On a robot's turret, a spring balancer swings between two supports, and this part is the left one. Take the swivel axis and the turret's deck as datum, with x forward and y to the left. The pivot pin is 40 mm thick and lies along y at x = −325, 293 mm above the deck; its flange bears at y = 414 and is held by three M6 screws on a 60 mm circle, one of them straight ahead of the pin; the balancer's can, 160 mm in radius, tilts about 25° either way inboard of y = 357. The deck offers four M16 threads at x = −226 and −166, y = 295 and 345, and two 10 mm dowels at (−262, 290) and (−160, 392). The balancer loads the pin at y = 337 with up to 11.5 kN, forward and 22° upward. Yearly need: 3,000, for use in coolant mist.

The pin stands behind and outside the screws, so the part is a leaning wall on a foot. Sand-cast ductile iron gives that shape in one piece.

The wall is 28 mm thick and the foot 22 mm under the screw heads. The load acts 59 mm inboard of the wall's middle and would bend it sideways, so a rib runs inward below the can, 25 mm wide at the wall and 17 mm at its end. It stiffens the wall only where it stands on the foot, as far as y = 274; from there to y = 150 it hangs 4 to 7 mm clear of the deck and bears only a spare M8 thread.

The boss is faced on both sides to 56 mm. With the load 49 mm from its middle, the pin presses hardest at the edge: 11,500 / (40 · 56) + 6 · 11,500 · 49 / (40 · 56²) = 32 MPa, which iron bears without a bush.

Two reamed holes take the dowels, because the pin must line up with one in a separate casting. Foot, boss and holes are the only machined places.

The part in FreeCAD (millimetres):

```python
"""Balancer bracket. The origin lies on the swivel axis, 392 below the deck."""

import math
import FreeCAD as App
import Part
from FreeCAD import Vector

X = Vector(1, 0, 0)
Y = Vector(0, 1, 0)
Z = Vector(0, 0, 1)
DRAFT = 1.5
STOCK = 3  # on cast faces that are machined
LEAD_IN = 0.5
PITCH = {6: 1, 8: 1.25}
CLEARANCE = {16: 17.5}


def facing(at, up, x=X):
    """A place whose z points along up."""
    return App.Placement(at, App.Rotation(x, up.cross(x), up, "ZXY"))


def polar(r, angle):
    return r * math.cos(math.radians(angle)), r * math.sin(math.radians(angle))


def up(z):
    return App.Placement(Vector(0, 0, z), App.Rotation())


def down(z):
    return App.Placement(Vector(0, 0, z), App.Rotation(X, 180))


def spots(points, at):
    return [at * App.Placement(Vector(x, y, 0), App.Rotation()) for x, y in points]


def ring(count, d, at, start=0):
    """Places on a bolt circle."""
    return spots([polar(d / 2, start + 360 * k / count) for k in range(count)], at)


def along_y(y, way=Y, x=0, z=0):
    return facing(Vector(x, y, z), way)


BUSH_D = 40
DECK_Z = 392
WALL_Y = -80
FOOT_HIGH = 22
BRACKET_SCREWS = spots([(-226, 345), (-166, 345), (-226, 295), (-166, 295)], up(DECK_Z + FOOT_HIGH))
BRACKET_DOWELS = spots([(-262, 290), (-160, 392)], up(DECK_Z))
DOWEL_D = 10
TRUNNION_X, TRUNNION_Z, BALANCER_Y = -325, 685, 165
EAR_INNER, EAR_OUTER, EAR_BOSS_D = 193, 249, 116  # from the balancer's middle
BRACKET_WALL = [(-300, DECK_Z - STOCK), (-300, 565, 30), (-402, 680, 62), (-330, 775, 50), (-235, 720, 50), (-140, 430, 20), (-140, DECK_Z - STOCK)]
BRACKET_RIB = [(150, DECK_Z - STOCK), (150, 440, 8), (270, 455, 60), (385, 560), (385, DECK_Z - STOCK)]  # y, z
TRUNNION = along_y(BALANCER_Y + EAR_OUTER, Y, TRUNNION_X, TRUNNION_Z)
PIN_SCREWS = ring(3, 60, TRUNNION)
BACK = 2 * BALANCER_Y - WALL_Y


def outline(points, inset=0):
    """A wire through clockwise (x, y) or (x, y, radius) corners, moved inwards by inset."""
    marks = []
    for before, here, after in zip(points[-1:] + points[:-1], points, points[1:] + points[:1]):
        p = Vector(here[0], here[1], 0)
        a = (Vector(before[0], before[1], 0) - p).normalize()
        b = (Vector(after[0], after[1], 0) - p).normalize()
        half = a.getAngle(b) / 2
        middle = (a + b).normalize()
        move = inset if a.cross(b).z > 0 else -inset
        p = p + middle * (move / math.sin(half))
        r = here[2] - move if len(here) > 2 else 0
        t = r / math.tan(half)
        marks.append((r, p + a * t, p + middle * (r / math.sin(half) - r), p + b * t))
    edges = []
    for (r, start, middle, end), following in zip(marks, marks[1:] + marks[:1]):
        if r:
            edges.append(Part.Arc(start, middle, end).toShape())
        edges.append(Part.LineSegment(end, following[1]).toShape())
    return Part.Wire(edges)


def spun(profile, at):
    """The solid of an (r, z) profile about the z of at."""
    wire = Part.makePolygon([Vector(r, 0, z) for r, z in profile + profile[:1]])
    return Part.Face(wire).revolve(Vector(0, 0, 0), Z, 360).transformed(at.toMatrix())


def side_block(points, start, end, edge=0, draft=DRAFT):
    """An (x, z) outline drawn from y = start down to y = end with draft, its end edge rounded."""
    high = start - end
    top = outline(points, high * math.tan(math.radians(draft)))
    top.translate(Vector(0, 0, high))
    solid = Part.makeLoft([outline(points), top], True, True)
    if edge:
        solid = solid.makeFillet(edge, [e for e in solid.Edges if e.CenterOfMass.z > high - 0.01])
    return solid.transformed(along_y(start, -Y).toMatrix())


def box_points(x0, x1, z0, z1):
    return [(x0, z0), (x0, z1), (x1, z1), (x1, z0)]


def pocket(at, x, y, high, corner=10):
    """A rectangle milled away above at, to the height high."""
    points = [(*p, corner) for p in box_points(-x / 2, x / 2, -y / 2, y / 2)]
    return Part.Face(outline(points)).extrude(Vector(0, 0, high + 1)).transformed(at.toMatrix())


def seat(mouth, d, depth):
    r = d / 2
    return spun([(0, -depth), (r, -depth), (r, -LEAD_IN), (r + LEAD_IN, 0), (r + LEAD_IN, 1), (0, 1)], mouth)


def drill(places, d, depth, kind="drill"):
    """Like holes; each place lies in the mouth, with z pointing out. kind: drill, tap or ream."""
    r, pilot, deep, after = d / 2, d, depth, []
    if kind == "tap":
        pilot, deep = round(d - PITCH[d] + 0.001, 1), depth + 3 * PITCH[d]
        after = [(r, -depth), (pilot / 2, -depth)]
    elif kind == "ream":
        pilot = d - 0.2
        after = [(r, -depth)]
    profile = [(0, STOCK), (r, STOCK), *after, (pilot / 2, -deep), (0, -deep - 0.3 * pilot)]
    return [spun(profile, place) for place in places]


def bracket_skin():
    wall = side_block(BRACKET_WALL, BACK, BACK - 28, 5)
    inner = EAR_INNER - EAR_OUTER - STOCK
    boss = spun([(0, inner), (EAR_BOSS_D / 2 - 7, inner), (EAR_BOSS_D / 2 - 4, -4), (EAR_BOSS_D / 2 - 5, STOCK), (0, STOCK)], TRUNNION)
    foot = side_block(box_points(-297, -143, DECK_Z - 5.5, DECK_Z + FOOT_HIGH + 5.5), BACK, 274, draft=1)
    rib = Part.Face(outline(BRACKET_RIB)).extrude(Vector(0, 0, 50))
    rib = rib.transformed(facing(Vector(-310, 0, 0), X, Y).toMatrix())
    rib = rib.common(side_block(box_points(-299, -273, DECK_Z + 2, 600), BACK, 140, draft=1))
    return wall.fuse(boss).fuse(foot).fuse(rib).removeSplitter()


cuts = [
    pocket(App.Placement(Vector(-220, 342, 0), App.Rotation()) * down(DECK_Z), 186, 164, 6),
    pocket(along_y(362, -Y, -189, DECK_Z + FOOT_HIGH + 11), 122, 22, 89),
    Part.makeCylinder(136 / 2, STOCK + 1, Vector(TRUNNION_X, BALANCER_Y + EAR_OUTER, TRUNNION_Z), Y),
    seat(TRUNNION, BUSH_D, 60),
    Part.makeCylinder(136 / 2, STOCK + 1, Vector(TRUNNION_X, BALANCER_Y + EAR_INNER, TRUNNION_Z), -Y),
]
holes = [
    *drill([along_y(BACK, Y, x, z) for x, z in ((-240, 590), (-205, 470))], 9, 36),
    *drill(BRACKET_SCREWS, CLEARANCE[16], FOOT_HIGH + 1),
    *drill([p * down(0) for p in BRACKET_DOWELS], DOWEL_D, 13, "ream"),
    *drill(PIN_SCREWS, 6, math.ceil(16 - 4 + 1.6 * PITCH[6]), "tap"),
    *drill([along_y(BRACKET_RIB[0][0], -Y, -286, 426)], 8, 12, "tap"),
]

bracket = bracket_skin()
for tool in cuts + holes:
    bracket = bracket.cut(tool)

result = bracket.removeSplitter()
Part.show(result)
```
